Water on the deck of a lake platform must not run into the hull's open top, over which a cabin is lowered; a low upright ring closes that joint, and this part is one half of it, ending at midships. From the deck's top and the hull's centre, the cabin's skirt has its inner faces at 617 mm to each side and 1,696 mm at the end, with 96 mm corner radii, and needs a 6 mm gap for packing. From 1,500 mm on, the cabin's moulded end takes over, and its side faces start at 624 mm and draw in by 3°. Cabin frames rest on the ring 142 mm above the deck. Level M8 bolts come in from outside at 107 mm height, at 250, 800 and 1,300 mm from midships on both sides and at 0 and ±380 mm across the end, each bringing about 0.4 kN in a gale. The deck is 4 mm aluminium 5052, and 120 halves are needed a year.

One strip can do all of this: wall, seat and bolt carrier. It is aluminium 5052-H32, like the deck it is welded to, 4 mm thick and 142 mm high, so that its top edge meets the cabin frames.

Its outer faces lie at 611 and 1,690 mm, which leaves the 6 mm gap along the cabin's sides and at the middle of its end. Beyond 1,500 mm the side gap is wider, 13 mm at first and 8 mm where the bend begins, so the packing there must be built up to match. The two corners have a 90 mm outside radius, within 2 mm of concentric with the skirt, so the gap only closes from 8 to 6 mm round the bend. The blank is about 4.5 m long, laser cut flat and then bent twice.

Nine 10.5 mm holes take clinch nuts for the M8 bolts, because a loose nut inside is hard to reach once the cabin is down. These holes are left out of the laser cutting: once the ring is welded to the deck, skirt and ring are drilled together, so that they line up, and the ring's holes are then opened to 10.5 mm for the nuts. The pattern is symmetrical, so the same half, turned round, closes the ring.

The part in build123d (millimetres):

```python
"""Deck sill."""

from functools import cache
from math import atan2, tan
from build123d import *

TUBE = 60
CLINCH_M8 = 10.5
HULL_T = 4
DECK_GAP = 12
DECK_TOP = -TUBE - DECK_GAP
CABIN_X = 1700
CABIN_Y = 620
SHELL_T = 3
END_T = 4
CABIN_BOLT_XS, END_BOLT_YS, CABIN_BOLT_Z = (-1300, -800, -250, 250, 800, 1300), (-380, 0, 380), 35  # skirt and sill are drilled together
SILL_TOP = 70
SILL_GAP = 6
SILL_R = 90
SILL_X, SILL_Y = CABIN_X - END_T - SILL_GAP, CABIN_Y - SHELL_T - SILL_GAP
Z = Vector(0, 0, 1)
BOTH = (-1, 1)


def band(points, thickness, radii):
    """Section of a bent sheet: one face follows the points, the metal lies to their left; radii are the inside ones."""
    points = [Vector(*p) for p in points]
    ways = [(b - a).normalized() for a, b in zip(points, points[1:])]
    radii = radii if isinstance(radii, list) else [radii] * (len(points) - 2)
    edges, ends = [], []
    for depth in (0, thickness):
        here = first = points[0] + Z.cross(ways[0]) * depth
        for corner, a, b, inside in zip(points[1:], ways, ways[1:], radii):
            turn = atan2(a.cross(b).Z, a.dot(b))
            radius = inside + thickness if turn > 0 else inside
            reach = radius * tan(abs(turn) / 2)
            start, end = corner - a * reach + Z.cross(a) * depth, corner + b * reach + Z.cross(b) * depth
            edges += [Edge.make_line(here, start), Edge.make_tangent_arc(start, a, end)]
            here = end
        last = points[-1] + Z.cross(ways[-1]) * depth
        edges.append(Edge.make_line(here, last))
        ends.append((first, last))
    face = Face(Wire([*edges, *(Edge.make_line(a, b) for a, b in zip(*ends))]))
    return face if face.normal_at().Z > 0 else -face


def bent(plane, points, thickness, radii, width):
    """A bent sheet of that section, centred on the plane."""
    return Solid.extrude(plane.offset(-width / 2) * band(points, thickness, radii), plane.z_dir * width)


def skirt_seats(x, y):
    """The cabin bolts of the stern half, pointing outward, on a wall so long and wide."""
    sides = [Pos(along, side * y, CABIN_BOLT_Z) * Rot(-90 * side, 0, 0) for side in BOTH for along in CABIN_BOLT_XS if along > 0]
    return sides + [Pos(x, across, CABIN_BOLT_Z) * Rot(0, 90, 0) for across in END_BOLT_YS]


@cache
def make_deck_sill():
    """Half of the coaming that runs all round the hull's opening. Z = 0 lies 72 above the deck's top, and X = 0 is midships."""
    line = [(0, -SILL_Y), (SILL_X, -SILL_Y), (SILL_X, SILL_Y), (0, SILL_Y)]
    with BuildPart() as sill:
        add(bent(Plane.XY.offset((SILL_TOP + DECK_TOP) / 2), line, HULL_T, SILL_R - HULL_T, SILL_TOP - DECK_TOP))
        with Locations(*skirt_seats(SILL_X, SILL_Y)):
            Cylinder(CLINCH_M8 / 2, 4 * HULL_T, mode=Mode.SUBTRACT)
    return sill.part


result = make_deck_sill()
```
